This is the left half of the hip cover on a walking toy robot; it hides the hip joint and closes the body under the torso. With x outward from the robot's midplane, y backward and z up from the floor, it meets the right half at x = 0 and clamps between them a 3 mm frame web with 5.2 mm holes at y −17 and 19, z 140, where the right half has 5.2 mm recesses reaching x −2.5 and seats for 2.6 mm screws. The torso floor is at z 176, the frame rises into it between y −24 and 13 and out to x 7, a 4 mm leg link at x 31.5 sweeps y −18.7 to 7.8 there, the thigh fills x 21 outward and swings 10° each way about y −8, z 150, and a front plate brings 2 mm pegs on the midplane at z 146 and 168.8; the frame carries the walking loads, so this part sees only handling, indoors, at 200,000 a year.

The job is a cover that also squeezes the frame in place, so I mould it in ABS with a 1.8 mm wall. It parts near the midplane and draws outwards.

Two 5 mm bosses reach x −2.3. They pass through a 3 mm web and enter the right half's recesses by 0.7 mm, so two screws locate three pieces. The collars round them, which bear on the web, reach x 1.4. With bosses to x −2.5 and collars to x 1.5, the boss tips would meet the floors of the recesses, and the edges of the halves each other, just as the web is gripped, so a web slightly under 3 mm would stay loose. The shorter bosses stay at least 0.2 mm off the floors, and the longer collars grip a web down to 2.9 mm; one of 3 mm holds the seam open by 0.1 mm. Ribs tie the bosses to the shell. They are 1.2 mm thick at their thick end, two thirds of the wall, and 0.7 mm at the web. Ribs of 1.5 mm would be over 80% of the wall, and show as sink lines outside at z 140.

The leg opening starts at x 19, which is 2 mm inside the thigh, and slants out to x 50.5 at z 170. The tool also reaches the backs of the bosses through it, so they need no slides. A narrow land blunts the opening's inner edge, which would otherwise be sharp where it crosses the wall on a slant.

The top is cut away around the frame and the sweeping link. Each peg hole of the front plate is split between the two halves, so it needs no core of its own.

The model, in CadQuery:

```python
"""Left pelvis."""

import math
import cadquery as cq

SLOPE = math.tan(math.radians(1))  # draft
WALL = 1.8
PLAY = 0.2
PILOT = 2.05
BOSS = 5
SPIGOT = 1
TRIM_PEG = 2
PELVIS = ((124, -17, 15, 12, 12, 2.2, 2.2), (130, -28, 26, 26, 26, 2.3, 2.3), (142, -36, 34, 41, 41, 2.4, 2.4), (158, -39, 37, 48, 48, 2.5, 2.5), (182, -39, 37, 50, 50, 2.5, 2.5))
WAIST_Z = 176
WAIST = ((118, -104, 98, 110, 110, 2.5, 2.5), (WAIST_Z - 0.1, -34.5, 29, 45, 45, 2.5, 2.5))
LEG_OPENING = ((19, 118), (19, 131, 6), (38, 154, 40), (50.5, 170), (70, 170), (70, 118))
LEG_RIM, LEG_RIM_Y = ((0, 128.4), (10, 129), (18, 131.3), (22.8, 135.5), (26, 144), (24.2, 154), (14.7, 163.8), (0, 166.9)), -1  # a land inside the opening's edge
PELVIS_SCREWS, PELVIS_BOSS_X, WEB = ((-17, 140), (19, 140)), 21, 3
REAR_PAD, REAR_PAD_X, REAR_NUB = ((24, 175.4), (36.5, 173.5, 2), (39.5, 168, 2), (38, 162, 1.9), (24, 161)), 13, ((9, 125), (11, 120.5, 1.5), (16, 121, 1.5), (18, 126))
BELT_PEGS = ((0, 146, -34.5), (0, 168.8, -36))


def spot(axes, along, across, out):
    return cq.Vector(*((along, across, out)[axes.index(k)] for k in "xyz"))


def evened(rows, count):
    """Rows at even steps, on a smooth curve through the given ones."""
    steps = [math.hypot(b[0] - a[0], max(abs(v - u) for u, v in zip(a[1:5], b[1:5]))) for a, b in zip(rows, rows[1:])]
    rates = [[(v - u) / h for u, v in zip(a, b)] for a, b, h in zip(rows, rows[1:], steps)]
    slopes = [rates[0], *([2 * p * q / (p + q) if p * q > 0 else 0 for p, q in zip(a, b)] for a, b in zip(rates, rates[1:])), rates[-1]]
    out = []
    for i in range(count):
        s, k = i * sum(steps) / (count - 1), 0
        while k < len(steps) - 1 and s > steps[k]:
            s, k = s - steps[k], k + 1
        t, h = s / steps[k], steps[k]
        out.append([(1 + 2 * t) * (1 - t) ** 2 * a + t * (1 - t) ** 2 * h * p + t * t * (3 - 2 * t) * b + t * t * (t - 1) * h * q
                    for a, b, p, q in zip(rows[k], rows[k + 1], slopes[k], slopes[k + 1])])
    return out


def arch(row, side, draft):
    """Thirteen points of half a section, each with its outward normal. It leans in from the parting plane by the draft."""
    _, a0, a1, low, high, n0, n1 = row
    middle, half = (a0 + a1) / 2, (a1 - a0) / 2
    rise, n = (high, n1) if side > 0 else (low, n0)
    lean, fine = min(draft * rise, 0.5 * half), []
    for k in range(201):
        t = k * math.pi / 200
        r = math.sin(t) ** (2 / n) if 0 < k < 200 else 0
        fine.append(complex(middle + (half - lean * r) * math.copysign(abs(math.cos(t)) ** (2 / n), math.cos(t)), rise * r))
    run = [0]
    for a, b in zip(fine, fine[1:]):
        run.append(run[-1] + abs(b - a))
    points = [fine[0]]
    for k in range(1, 12):
        s = run[-1] * k / 12
        i = sum(r <= s for r in run) - 1
        points.append(fine[i] + (fine[i + 1] - fine[i]) * (s - run[i]) / (run[i + 1] - run[i]))
    points.append(fine[-1])
    normals = [1, *(-1j * (b - a) / abs(b - a) for a, b in zip(points, points[2:])), -1]
    return points, normals, lean / rise


def skin(rows, axes, side=0, wall=0, count=13):
    """A smooth solid through the rows, or its half on one side of the parting plane; its flat ends have draft.
    wall: the solid that lies so much further in (out, if negative)."""
    rows = evened(rows, count)
    near = [(max(i - 1, 0), min(i + 1, count - 1)) for i in range(count)]
    steep = [min(math.hypot(1, max(abs(rows[b][k] - rows[a][k]) for k in (1, 2)) / (rows[b][0] - rows[a][0])), 3) for a, b in near]
    sections = [[] for _ in rows]
    for s in (1, -1):
        arches = [arch(row, s, 1.5 * SLOPE * k) for row, k in zip(rows, steep)]
        for i, ((points, normals, lean), (a, b)) in enumerate(zip(arches, near)):
            shift, tilt = wall - 2 * wall * i / (count - 1), SLOPE * (1 - 2 * i / (count - 1))
            rates = [((q - p) / n).real / (rows[b][0] - rows[a][0]) for p, q, n in zip(arches[a][0], arches[b][0], normals)]
            points = [p - n * (wall * math.hypot(1, m) - m * shift) for p, n, m in zip(points, normals, rates)]
            step = sum(abs(q - p) for p, q in zip(points, points[1:])) / 12
            ways = [spot(axes, way * tilt, -lean, way * s).normalized() * step for way in (1, -1)]
            places = [spot(axes, rows[i][0] + shift + tilt * p.imag, p.real, s * p.imag) for p in points]
            sections[i].append(cq.Edge.makeSpline(places, tangents=ways, parameters=list(range(13)), scale=False))
    faces, pull = [], spot(axes, 0, 0, 1)
    loft = cq.Solid.makeLoft([cq.Wire.assembleEdges(edges) for edges in sections])
    flanks = sorted(loft.Faces(), key=lambda face: -face.Center().dot(pull))
    for k, flank in enumerate((flanks[0], flanks[-1])):
        if side in (0, 1 - 2 * k):
            *seams, one, other = sorted(flank.Edges(), key=lambda edge: abs(edge.positionAt(0.5).dot(pull)))
            chords = [cq.Edge.makeLine(edge.endPoint(), edge.startPoint()) for edge in (one, other)]
            outlines = [[one, chords[0]], [other, chords[1]]]
            if side:
                outlines.append([seams[0], chords[0], seams[1], chords[1]])
            faces += [flank, *(cq.Face.makeFromWires(cq.Wire.assembleEdges(edges)) for edges in outlines)]
    return cq.Workplane(obj=cq.Solid.makeSolid(cq.Shell.makeShell(faces)).fix())


def profile(axes, level, points):
    """A closed outline across the last of axes. A point (u, v, radius) is a rounded corner."""
    face = cq.Face.makeFromWires(cq.Wire.makePolygon([spot(axes, p[0], p[1], level) for p in points], close=True))
    for p in points:
        if len(p) > 2:
            corner = spot(axes, p[0], p[1], level)
            face = face.fillet2D(p[2], [min(face.Vertices(), key=lambda v: (v.Center() - corner).Length)])
    return face


def offset_points(points, by):
    """The outline that lies so much further out."""
    flat = [complex(*p[:2]) for p in points]
    sense = math.copysign(1, sum((a.conjugate() * b).imag for a, b in zip(flat, flat[1:] + flat[:1])))
    out = []
    for a, b, c, point in zip(flat[-1:] + flat, flat, flat[1:] + flat[:1], points):
        n, m = (-1j * sense * (q - p) / abs(q - p) for p, q in ((a, b), (b, c)))
        corner = b + by * (n + m) / (1 + (n / m).real)
        out.append((corner.real, corner.imag, *(max(r + by * math.copysign(1, sense * (m / n).imag), 0.2) for r in point[2:])))
    return out


def drafted(axes, points, start, end, slope=SLOPE):
    """An outline drawn out along the last of axes, narrowing towards end (widening, if slope is negative)."""
    far = offset_points(points, -slope * abs(end - start))
    return cq.Workplane(obj=cq.Solid.makeLoft([profile(axes, start, points).outerWire(), profile(axes, end, far).outerWire()], True))


def block(axes, u0, u1, v0, v1, start, end, slope=SLOPE):
    u0, u1 = min(u0, u1), max(u0, u1)
    return drafted(axes, [(u0, v0), (u1, v0), (u1, v1), (u0, v1)], start, end, slope)


def both_ways(points):
    """A whole outline from its half on the plus side."""
    return [*points, *((-p[0], *p[1:]) for p in points[::-1] if p[0])]


def rod(axes, u, v, start, end, d, slope=0):
    """A round bar along the last of axes, narrowing towards end by slope."""
    base, way, length = spot(axes, u, v, start), spot(axes, 0, 0, end - start), abs(end - start)
    if slope:
        bar = cq.Solid.makeCone(d / 2, d / 2 - slope * length, length, base, way)
    else:
        bar = cq.Solid.makeCylinder(d / 2, length, base, way)
    return cq.Workplane(obj=bar)


def post(axes, u, v, tip, root, d=BOSS, hole=PILOT):
    """A boss, d across at its tip, cored as deep as a core pin of that size bears."""
    floor = tip + math.copysign(min(7.5 * hole, abs(root - tip)), root - tip)
    return rod(axes, u, v, tip, root, d, -0.6 * SLOPE).cut(rod(axes, u, v, tip, floor, hole, 0.6 * SLOPE))


def pelvis_body(wall=0):
    """With the pad at the back; the room within is rounded."""
    body = skin(PELVIS, "zyx", 1, wall).intersect(skin(WAIST, "zyx", 0, wall, count=4))
    if wall:
        # all edges but those in the parting plane
        body = body.edges().filter(lambda e: e.Center().x > 0.01).fillet(wall)
    return body.union(drafted("yzx", offset_points(REAR_PAD, -wall), 0, REAR_PAD_X - wall))


def leg_opening():
    return cq.Workplane(obj=cq.Solid.extrudeLinear(profile("xzy", -60, LEG_OPENING), cq.Vector(0, 120, 0)))


def leg_rim():
    """Blunts the inner edge of the opening for the leg, which crosses the wall on a slant."""
    middle = (LEG_RIM[0][1] + LEG_RIM[-1][1]) / 2
    wires = []
    for x, size in ((15, 1.015), (52, 0.985)):
        points = [cq.Vector(x, LEG_RIM_Y + y * size, middle + (z - middle) * size) for y, z in both_ways(LEG_RIM)]
        wires.append(cq.Wire.assembleEdges([cq.Edge.makeSpline(points, periodic=True)]))
    return cq.Workplane(obj=cq.Solid.makeLoft(wires, True))


def waist_opening():
    return (
        cq.Workplane("XY", origin=(0, 0, WAIST_Z - 3.5))
        .polyline([(0, -26), (20, -24), (39.7, -17.8), (39.7, 9.2), (35, 15.6), (0, 17.5)])
        .close()
        .extrude(6.5)
    )


room = skin(PELVIS, "zyx", 0, WALL / 2)

part = pelvis_body().union(drafted("yzx", REAR_NUB, 0, 2.5))
part = part.cut(pelvis_body(WALL)).cut(waist_opening())
# Each half of the pelvis has half of the holes for the pegs of the belt plate
for x, z, tip in BELT_PEGS:
    part = part.cut(rod("xzy", x, z, tip + 2, tip - 9, TRIM_PEG + 0.1))
part = part.cut(leg_opening()).cut(leg_rim())

collar = WEB / 2 - 0.1  # grips the web before the halves meet; the bosses end short of their recesses' floors
for y, z in PELVIS_SCREWS:
    part = part.union(post("yzx", y, z, PLAY - WEB / 2 - SPIGOT, 8).intersect(room))
for y, z in PELVIS_SCREWS:
    sleeve = rod("yzx", y, z, collar, PELVIS_BOSS_X, BOSS + 2.4, -0.6 * SLOPE)
    part = part.union(sleeve.cut(rod("yzx", y, z, PELVIS_BOSS_X, collar, BOSS, 0.6 * SLOPE)))

# Where the leg opening cuts them off, the ties are two thirds as thick as the wall
for y, z in PELVIS_SCREWS:
    tie = block("yzx", y + math.copysign(3.3, y), math.copysign(45, y), z - 0.73, z + 0.73, 40, WEB / 2, 0.55 * SLOPE)
    part = part.union(tie.intersect(room))

result = part.cut(leg_opening())
```
